Each side brush of a robot vacuum has a small gearbox, and this is its lower half, 400,000 a year. From the brush axis and the chassis floor's upper face (z up), it carries a sintered bush 5 × 9 × 8 (outside r6) at z −6 to 2, through a 12.8 mm hole in the 3 mm chassis floor, and gears of radius 9.3 at x 0 (from z 2.1), 12.3 at x −12 (z 2.1 to 8.1) and 12.3 at x −27 (z 5.5 to 11.5), the last two on 2 mm pins 10 and 12 mm long; the motor sits above x −12. A lid closes it at z 12.9, chassis bosses for 2.9 mm screws end at z 10.9 at (−14, ±18.6), and a 5.2 mm chassis hole at x −12 can locate it. Brush torque peaks at 0.12 N m, among hair and dust.

The bush must stay tight for years, so I use glass-filled nylon, moulded. The seat is 8.95 ± 0.05 mm: even the largest seat leaves 0.019 mm of interference with the smallest r6 bush. A 12.6 mm boss gives it about 1.8 mm of wall and fits the chassis hole.

The walls wrap the three gears and leave 0.6 to 0.7 mm round each, and about 0.45 mm at the lower edge of the brush's gear, where the corner of the floor is rounded. The floor is 1.8 mm thick.

The 12 mm pin presses into the floor and stands high enough for a boss of the lid to hold its top. The 10 mm pin has the motor's pinion over it, so it is bonded at its foot. A 5 mm dowel under the floor deepens that seat, and its fit in the chassis hole keeps the case from turning.

Short bosses set the height of the two gears on pins, with 0.1 mm to spare. Two ears, 2 mm thick, rest on the chassis bosses and finish level with the lid's joint. Everything draws straight, with no slide.

CAD program (CadQuery, mm):

```python
"""Side case. The origin is on the brush axis at ground level; the chassis floor's upper face is at z 19.5."""

from math import acos, cos, degrees, radians, sin, tan
import cadquery as cq


def step(start, length, angle):
    return start[0] + length * cos(radians(angle)), start[1] + length * sin(radians(angle))


DRAFT = 0.6  # least draft of walls, ribs and bosses
WALL = 3
CASE_WALL = 1.8
LEAD_IN = 0.3
ROOT = WALL / 4
BRUSH_GATE_R = 6
GATE_WAY = (2.6, 0.5)
BIG = 2.9
SMALL = 2.2
CLEAR = {BIG: 3.2, SMALL: 2.5}
BOND = 0.1
BUSH_PRESS = 0.05
PIN_D = 2
PIN_PRESS = 0.02
PIN_Z = 0.5
FLOOR_Z = 16.5
FLOOR_TOP = FLOOR_Z + WALL
FINE_12, FINE_36, FINE_48 = (0.5, 12), (0.5, 36), (0.5, 48)


def centres(a, b):
    return a[0] * (a[1] + b[1]) / 2


BUSH = (5, 9, 8)
SIDE_TRAIN = [(FINE_12, FINE_48), (FINE_12, FINE_48), (FINE_12, FINE_36)]  # 48:1
SIDE_SECOND_X = -centres(*SIDE_TRAIN[2])
SIDE_FIRST_X = SIDE_SECOND_X - centres(*SIDE_TRAIN[1])
SIDE_END_R, SIDE_R, SIDE_SEAT_Z, SIDE_DOWEL = 11.7, 14.7, 30.4, 5
SIDE_LID_Z = 32.4
SIDE_SCREWS = [(-14, 18.6), (-14, -18.6)]
SIDE_GEAR_Z = 21.6
SIDE_STEP = 3.4
SIDE_GEAR_L = 6
SIDE_BUSH_Z = 13.5


def outline(grow=0):
    """The case's plan at the lid, wrapped round the circles of the brush and the two gears."""
    end_r, r = SIDE_END_R + grow, SIDE_R + grow
    tangent = degrees(acos((SIDE_R - SIDE_END_R) / -SIDE_SECOND_X))
    second = (SIDE_SECOND_X, 0)
    end = step((0, 0), end_r, tangent)
    start = step(second, r, tangent)
    middle = step(second, r, (tangent + 90) / 2)
    return (
        cq.Workplane("XY", origin=(0, 0, SIDE_LID_Z))
        .moveTo(end[0], -end[1])
        .threePointArc((end_r, 0), end)
        .lineTo(*start)
        .threePointArc(middle, (SIDE_SECOND_X, r))
        .lineTo(SIDE_FIRST_X, r)
        .threePointArc((SIDE_FIRST_X - r, 0), (SIDE_FIRST_X, -r))
        .lineTo(SIDE_SECOND_X, -r)
        .threePointArc((middle[0], -middle[1]), (start[0], -start[1]))
        .close()
    )


def turned(profile, x=0):
    """Revolves a profile of (r, z) about the upright axis at x."""
    return cq.Workplane("XZ", origin=(x, 0, 0)).polyline(profile).close().revolve(360, (0, 0, 0), (0, 1, 0))


def post(d, z0, z1, x=0):
    """A round boss, d across at z0."""
    return turned([(0, z0), (d / 2, z0), (d / 2 - abs(z1 - z0) * tan(radians(DRAFT)), z1), (0, z1)], x)


def hole(d, z0, z1, spots):
    return cq.Workplane("XY", origin=(0, 0, z0)).pushPoints(spots).circle(d / 2).extrude(z1 - z0)


SIDE_EAR_R = 3.7
SIDE_GEAR_TOPS = [SIDE_GEAR_Z + SIDE_STEP + SIDE_GEAR_L, SIDE_GEAR_Z + SIDE_GEAR_L]

floor = FLOOR_TOP + CASE_WALL

ears = (
    cq.Workplane("XY", origin=(0, 0, SIDE_SEAT_Z))
    .center(SIDE_SCREWS[0][0], 0)
    .slot2D(SIDE_SCREWS[0][1] - SIDE_SCREWS[1][1] + 2 * SIDE_EAR_R, 2 * SIDE_EAR_R, 90)
    .extrude(SIDE_LID_Z - SIDE_SEAT_Z)
)
cavity = (
    outline(-CASE_WALL + 0.1)
    .extrude(floor - SIDE_LID_Z, taper=DRAFT)
    .faces("<Z")
    .edges()
    .fillet(ROOT)
)

# A bore with a lead-in at its mouth, and draft down to a straight land
bush_r = (BUSH[1] - BUSH_PRESS) / 2
land_z = floor - 5
wide = bush_r + (land_z - SIDE_BUSH_Z) * tan(radians(2 * DRAFT))
bush_seat = turned([
    (0, SIDE_BUSH_Z),
    (wide + LEAD_IN, SIDE_BUSH_Z),
    (wide, SIDE_BUSH_Z + LEAD_IN),
    (bush_r, land_z),
    (bush_r, floor),
    (0, floor),
])

# A groove in the face beside a gear, so that the vestige of its gate rubs on nothing
inner, outer = BRUSH_GATE_R - GATE_WAY[0] / 2, BRUSH_GATE_R + GATE_WAY[0] / 2
lean = GATE_WAY[1] * tan(radians(30))
gate_way = turned([
    (inner, floor),
    (outer, floor),
    (outer - lean, floor - GATE_WAY[1]),
    (inner + lean, floor - GATE_WAY[1]),
])

case = (
    outline()
    .extrude(FLOOR_TOP - SIDE_LID_Z, taper=DRAFT)
    .union(ears)
    .cut(cavity)
    .union(post(12.6, FLOOR_TOP, SIDE_BUSH_Z))
    .cut(bush_seat)
    .cut(gate_way)
    .union(post(4, floor, SIDE_GEAR_Z - 0.1, SIDE_SECOND_X))
    .union(post(4, floor, SIDE_GEAR_Z + SIDE_STEP - 0.1, SIDE_FIRST_X))
    .union(post(SIDE_DOWEL, FLOOR_TOP, FLOOR_Z + PIN_Z, SIDE_SECOND_X))  # deepens the short pin's seat, and clocks the case in the chassis
    .cut(hole(PIN_D - PIN_PRESS, FLOOR_TOP + PIN_Z, SIDE_LID_Z, [(SIDE_FIRST_X, 0)]))
    .cut(hole(PIN_D + BOND / 2, SIDE_GEAR_TOPS[1] - 10, SIDE_LID_Z, [(SIDE_SECOND_X, 0)]))  # the short pin stands under the motor, and is bonded
    .cut(hole(CLEAR[BIG], SIDE_SEAT_Z, SIDE_LID_Z, SIDE_SCREWS))
)

result = case
```
